Four boards in a satellite's stack carry radio or processor circuits that must not disturb each other. Each needs a removable cover that keeps radio noise in and out. Datum: middle of the board's upper face.

- Cover components up to 5 mm high within 62 x 44 mm.
- The 1.6 mm board has 2.7 mm holes at (±35, ±21), reached from below with M2.5 x 8 screws.
- Make contact with the board's ground land all round.
- Leave open the cable holes, 8 mm across, at (±29.7, ±29.7).
- Stay below 8 mm, where the next assembly begins in the tightest place.
- Withstand 20 g at launch.

Quantity: four a year.

At four a year a stamped can isn't worth its tool, so the cover is milled from 6061 plate, hollow side first. It is left bare, since its rim has to conduct to the ground land.

The cable holes begin 25.7 mm from the middle, so the cover is 50 mm deep and clears them by 0.7 mm. It is 78 mm long and 7 mm high. Walls and roof are 1.5 mm, which leaves 5.5 mm inside for the components.

The hollow is cross-shaped and leaves a solid block in each corner for a thread. Through the board, an M2.5 x 8 screw reaches 6.4 mm into the 7 mm block. At least 1.75 mm of metal remains between thread hole and hollow. Inside corners have a radius of 2.5 mm, so a stout cutter can clear the pocket.

The model, in build123d:

```python
"""Shield."""

from build123d import *

SHIELD_W, SHIELD_D, SHIELD_T, SHIELD_WALL, SHIELD_ROOF, SHIELD_SCREW, SHIELD_BOSS = 78, 50, 7, 1.5, 1.5, (35, 21), 7


def four(x, y):
    """A point and its three mirror images."""
    return [(x, y), (-x, y), (-x, -y), (x, -y)]


with BuildPart() as shield:
    with BuildSketch():
        RectangleRounded(SHIELD_W, SHIELD_D, 3)
    extrude(amount=SHIELD_T)
    with BuildSketch() as room:
        Rectangle(SHIELD_W - 2 * SHIELD_WALL, SHIELD_D - 2 * SHIELD_BOSS)
        Rectangle(SHIELD_W - 2 * SHIELD_BOSS, SHIELD_D - 2 * SHIELD_WALL)
        fillet(room.vertices(), 2.5)
    extrude(amount=SHIELD_T - SHIELD_ROOF, mode=Mode.SUBTRACT)
    with Locations(*four(*SHIELD_SCREW)):
        Hole(2.5 / 2)

result = shield.part
```
